This piece ties a gearmotor to the two decks of a small robot and keeps its wheel pointing straight ahead.

Datum: the deck screw's axis, at the lower deck's top face; y runs rearward, z up.

- The decks' facing sides are 23 mm apart. Each has an M2.5 clearance hole at y = 0.
- The lower deck also has 2.55 mm locating holes at y = -9 and y = 6, in line with the screw.
- The gearmotor's flat face stands 3.25 mm outboard of that line. Its two M3 screws reach 6.2 mm past the face at y = -4.5, z = 2.75 and 20.25. A peg, 4 mm across and 2 mm long, stands at y = 5, z = 11.5.
- A battery strap passes 4.45 mm inboard of the line.
- The wheel pushes up with 32 N at y = 16, 26.5 mm outboard of the face; stall torque is 0.15 N m.
- Direction of the gearmotor's face within 0.2 degrees.
- 600 a year, left and right together.

The job is a square, stiff spacer with threads on three faces. A bent bracket would leave the wheel's direction to the bend, so I use a solid 6061 block: flat bar, 8 x 20 mm, sawn and then milled to 6.5 mm thick, and to 23 mm high to match the deck gap.

The 6.5 mm thickness takes the full 6.2 mm of the M3 screws and stays 1.2 mm clear of the strap. The wheel's moment, 32 x 26.5 = 848 N mm, puts about 48 N on one screw, which is little for M3.

Two blind holes reamed to 2.48 mm grip 2.5 mm dowels, 15 mm apart. Their 0.05 mm of play in the deck allows 0.2 degrees.

The M2.5 holes from top and bottom have 8 mm of thread each, and their drill points stop 1.8 mm apart. The M3 holes and the 4.1 mm peg hole go right through, so the same block fits left or right.

CAD program (build123d, mm):

```python
"""Motor block. The same block serves left and right.

The origin is the middle of the bottom face, 1.5 mm forward of the deck screw's axis: the brief's y = 0 is y = 1.5 here.
"""

import math
from build123d import *

UP = (Align.CENTER, Align.CENTER, Align.MIN)
OVER = (180, 0, 0)
AXLE_Y = 16
DECK_GAP = 23
PITCH = {2: 0.4, 2.5: 0.45, 3: 0.5}
POST_M = 2.5
POST_THREAD = 8
END_CHAMFER = 0.3
DRILL_PAST = 2
DRILL_ANGLE = 118
MOUNT_X = -20.5
MOUNT_PITCH = 17.5
MOUNT_M = 3
PEG_X = -11
PEG_D = 4
BLOCK_T, BLOCK_W, BLOCK_Y, BLOCK_SCREW_Y = 6.5, 20, -1.5, 0
PEG_HOLE = PEG_D + 0.1
DOWEL_PITCH = 15
DOWEL_DEPTH = 6
DOWEL_SEAT = 2.48


def tan(degrees):
    return math.tan(math.radians(degrees))


def tapped_hole(size, thread):
    """A blind tapped hole, down from z = 0, with the drill's point."""
    core, depth = (size - PITCH[size]) / 2, thread + DRILL_PAST
    with BuildPart() as hole:
        with BuildSketch(Plane.XZ):
            Polygon((0, 0), (0, -depth - core / tan(DRILL_ANGLE / 2)), (core, -depth), (core, -thread), (size / 2, -thread), (size / 2, 0), align=None)
        revolve()
    return hole.part


def dowel_seat():
    """A reamed blind hole, down from z = 0, with its countersink and the drill's point."""
    seat = DOWEL_SEAT / 2
    with BuildPart() as hole:
        with BuildSketch(Plane.XZ):
            Polygon((0, 0), (0, -DOWEL_DEPTH - seat / tan(DRILL_ANGLE / 2)), (seat, -DOWEL_DEPTH), (seat, -END_CHAMFER), (seat + END_CHAMFER, 0), align=None)
        revolve()
    return hole.part


def row(count, pitch):
    return [(k - (count - 1) / 2) * pitch for k in range(count)]


middle, screw_y = DECK_GAP / 2, BLOCK_SCREW_Y - BLOCK_Y
with BuildPart() as block:
    Box(BLOCK_T, BLOCK_W, DECK_GAP, align=UP)
    # the gearbox's screws and its locating peg
    with BuildSketch(Plane.YZ):
        with Locations(*[(AXLE_Y + MOUNT_X - BLOCK_Y, middle + z) for z in row(2, MOUNT_PITCH)]):
            Circle(MOUNT_M / 2)
        with Locations((AXLE_Y + PEG_X - BLOCK_Y, middle)):
            Circle(PEG_HOLE / 2)
    extrude(amount=BLOCK_T, both=True, mode=Mode.SUBTRACT)
    # a screw from each deck
    with Locations(Location((0, screw_y, 0), OVER), Location((0, screw_y, DECK_GAP))):
        add(tapped_hole(POST_M, POST_THREAD), mode=Mode.SUBTRACT)
    # the dowels' seats
    with Locations(*[Location((0, y, 0), OVER) for y in row(2, DOWEL_PITCH)]):
        add(dowel_seat(), mode=Mode.SUBTRACT)

result = block.part
```
